This is the floor frame of a mobile stand for a robot arm. 400 are needed a year. Measured from the stand's vertical axis:
- A 304.8 mm tube, 6.35 mm thick, stands centred on top. Water must be able to drain from it.
- Four upright ribs, 8 mm thick and 90° apart, stand on top out to radius 380.
- Four M16 levelling feet stand at radius 402, in line with the ribs. Each is held by nuts and 30 mm washers on both sides; M16 anchor rods may replace them.
- Four castors hang below at radius 300, each by four M6 screws, 52 mm apart radially and 66 mm across.
- One M12 lifting eye with a 30 mm collar and 20.5 mm of thread goes beside a foot.
- A foot pushes up with as much as 1.8 kN.
- The frame is also ballast: at least 40 kg.
- The stand must pass a 1 m opening, and hands touch its edges.

Four feet, four castors and ballast all suit one thick plate: a four-legged star of S235, plasma cut, with no frame to weld up.

Thickness follows from load and mass. Ignoring the ribs, a foot bends its leg most at the root, at radius 198, with 1.8 kN × 204 mm. On 138 × 25.4 mm that is 25 MPa, and the plate weighs about 49 kg. At half the thickness it would see 99 MPa and miss the ballast target.

The legs are 138 mm wide, which holds the castor plates and leaves room for the lifting eye 46 mm off the centre line, clear of the foot's washer. They end at 428 mm, 26 mm beyond the feet.

Foot holes are 18 mm, so feet and anchor rods both pass. Castor and eye holes are tapped straight into the plate, which saves nuts. A 60 mm hole in the middle drains the tube. The corners between legs have a 20 mm radius, and the edges are broken by 0.5 mm. That includes both mouths of the 17 tapped holes: broken on top only, they would stay sharp underneath, where the castor screws enter.

CAD program (FreeCAD, mm):

```python
"""Star plate."""

import math

import FreeCAD as App
import Part
from FreeCAD import Vector

EDGE = 0.5
STAR_T = 25.4
LEG_L = 428
LEG_W = 138
LEG_ROOT = 198
LEG_CORNER = 8
LEG_ROUND = 20
DRAIN_D = 60
FOOT_X = 402
EYE_AT = (408, -46)
EYE_THREAD = 12
FOOT_HOLE = 18
CASTOR_X = 300
CASTOR_HOLES = (52, 66)
CASTOR_SCREW = 6


def drill(shape, points, d):
    return shape.cut([Part.makeCylinder(d / 2, STAR_T, p) for p in points])


def star_outline():
    w, c = LEG_W / 2, LEG_CORNER
    leg = [(LEG_ROOT, -w), (LEG_L - c, -w), (LEG_L, c - w), (LEG_L, w - c), (LEG_L - c, w), (LEG_ROOT, w)]
    return round_the_legs(leg)


def round_the_legs(points, legs=(0, 90, 180, 270)):
    return [App.Rotation(Vector(0, 0, 1), a).multVec(Vector(x, y, 0)) for a in legs for x, y in points]


CASTOR_SCREWS = [(x * CASTOR_HOLES[0] / 2, y * CASTOR_HOLES[1] / 2) for x in (-1, 1) for y in (-1, 1)]
FOOT_HOLES = round_the_legs([(FOOT_X, 0)])
STAR_HOLES = {
    EYE_THREAD: [Vector(*EYE_AT, 0)],
    CASTOR_SCREW: round_the_legs([(CASTOR_X + x, y) for x, y in CASTOR_SCREWS]),
}


def make_star_plate():
    outline = star_outline()
    plate = Part.Face(Part.makePolygon(outline + outline[:1])).extrude(Vector(0, 0, STAR_T))

    # the upright edges where the legs meet
    root = math.hypot(LEG_ROOT, LEG_W / 2)
    roots = [
        e for e in plate.Edges
        if e.BoundBox.ZLength > STAR_T / 2 and math.hypot(e.CenterOfMass.x, e.CenterOfMass.y) < root + 1
    ]
    plate = plate.makeFillet(LEG_ROUND, roots)

    plate = drill(plate, [Vector(0, 0, 0)], DRAIN_D)
    plate = drill(plate, FOOT_HOLES, FOOT_HOLE)
    for thread, points in STAR_HOLES.items():
        plate = drill(plate, points, thread)

    # outline and hole mouths on both faces; the castor screws enter from below
    return plate.makeChamfer(EDGE, [e for e in plate.Edges if e.BoundBox.ZLength < EDGE])


result = make_star_plate()
Part.show(result)
```
